A spring-loaded poppet vents a cryopump's vessel below 20 kPa gauge. This part closes the vent pipe, and seats and guides the poppet.

Datum is the face in the mount that this part screws down on, 2.5 mm below the mount's outer end:

- **Mount:** M22 × 1.5 inside thread, 12 mm deep, then a 20.4 mm bore to 25 mm depth. A 22.5 × 1.5 mm O-ring lies in a 25.5 mm recess in the face.
- **Poppet:** outside, with a 19 × 2 mm O-ring that seals on a flat face, and a 4 mm stem pointing inward. Shut, the washer on its stem lies 25 mm below the seat. It may lift 2 mm.
- **Spring:** 8.6 mm outside, 0.6 mm wire, 10 mm long when shut, pushing the washer inward with 5 N.
- **Exhaust line:** KF40, clamped on round it; the mount's recess for the centring ring is 41.2 mm wide and 2.5 mm deep. Its floor is the datum, so its rim stands 2.5 mm above that, round the part.

I expect up to 57 L/min of wet nitrogen at 65 °C. It is unscrewed for service. Make 300 a year.

The cap is seat, guide and stop for the poppet, so I turn it in one piece from 6061 aluminium, nickel plated against melt water.

The 28 mm head covers the mount's O-ring, and its flat outer face is the seat. To spare that face, a hook spanner grips a slot in the head's edge, 4 mm wide, 2 mm deep from the side and cut 3.5 mm down from the outer face. A 3 mm hole in the side wouldn't do: with its centre 3 mm above the datum, even a 3 mm thick spanner would reach down to 1.5 mm and foul the mount's 2.5 mm rim by 1 mm. The slot's floor is level with the rim, so a hook spanner with a square nose works above it, and the face keeps 24 mm for the 21 mm seal circle.

Six 3.5 mm ports lie on a 13.5 mm circle. Their outer edges reach 17 mm, inside the 19 mm O-ring. Their 58 mm² pass 57 L/min at about 16 m/s, which adds well under 1 kPa.

The stem runs in a 4.25 mm bore, 23 mm long. The bore's end stops the washer after 25 - 23 = 2 mm of lift. The spring bears on a shoulder 15 mm below the seat, which gives its 10 mm length, and a 6.8 mm boss centres it inside.

With 5 N on the 21 mm seal circle, 346 mm², the valve opens at 14 kPa.

CAD program (build123d, mm):

```python
"""Relief cap."""

from math import cos, radians, sin
from build123d import *


def on_circle(d, count, start=0):
    angles = [radians(start + 360 * i / count) for i in range(count)]
    return [(d / 2 * cos(a), d / 2 * sin(a)) for a in angles]


RELIEF_D = 28
RELIEF_M = 22
RELIEF_HEAD = 6
RELIEF_THREAD = 9
GUIDE_END = 17
RELIEF_PORTS = on_circle(13.5, 6)
RELIEF_PORT_D = 3.5
RELIEF_GUIDE = 4.25
SLOT_IN, SLOT_W, SLOT_DOWN = 2, 4, 3.5  # from the side, across, and from the outer face


def rod(d, start, end, at=((0, 0),), mode=Mode.ADD):
    with Locations(*[(x, y, (start + end) / 2) for x, y in at]):
        Cylinder(d / 2, abs(end - start), mode=mode)


def bore(d, start, end, at=((0, 0),)):
    rod(d, start, end, at, Mode.SUBTRACT)


def turned(*outline, mode=Mode.ADD):
    """Revolves an outline of (diameter, z)."""
    with BuildSketch(Plane.XZ) as half:
        Polygon(*[(d / 2, z) for d, z in outline], align=None)
    revolve(half.sketch, Axis.Z, mode=mode)


def groove(root, d, start, end):
    turned((root, start), (d + 1, start), (d + 1, end), (root, end), mode=Mode.SUBTRACT)


with BuildPart() as cap:
    turned((0, -GUIDE_END), (6.8, -GUIDE_END), (6.8, -RELIEF_THREAD), (RELIEF_M - 2, -RELIEF_THREAD), (RELIEF_M, 1 - RELIEF_THREAD),
           (RELIEF_M, 0), (RELIEF_D, 0), (RELIEF_D, RELIEF_HEAD), (0, RELIEF_HEAD))
    groove(RELIEF_M - 2.2, RELIEF_M, -3, 0)
    bore(RELIEF_GUIDE, -GUIDE_END, RELIEF_HEAD)
    bore(RELIEF_PORT_D, -RELIEF_THREAD, RELIEF_HEAD, RELIEF_PORTS)
    with Locations((-RELIEF_D / 2, 0, RELIEF_HEAD)):  # slot for a hook spanner's square nose, above the mount's rim
        Box(2 * SLOT_IN, SLOT_W, 2 * SLOT_DOWN, mode=Mode.SUBTRACT)

result = cap.part
```
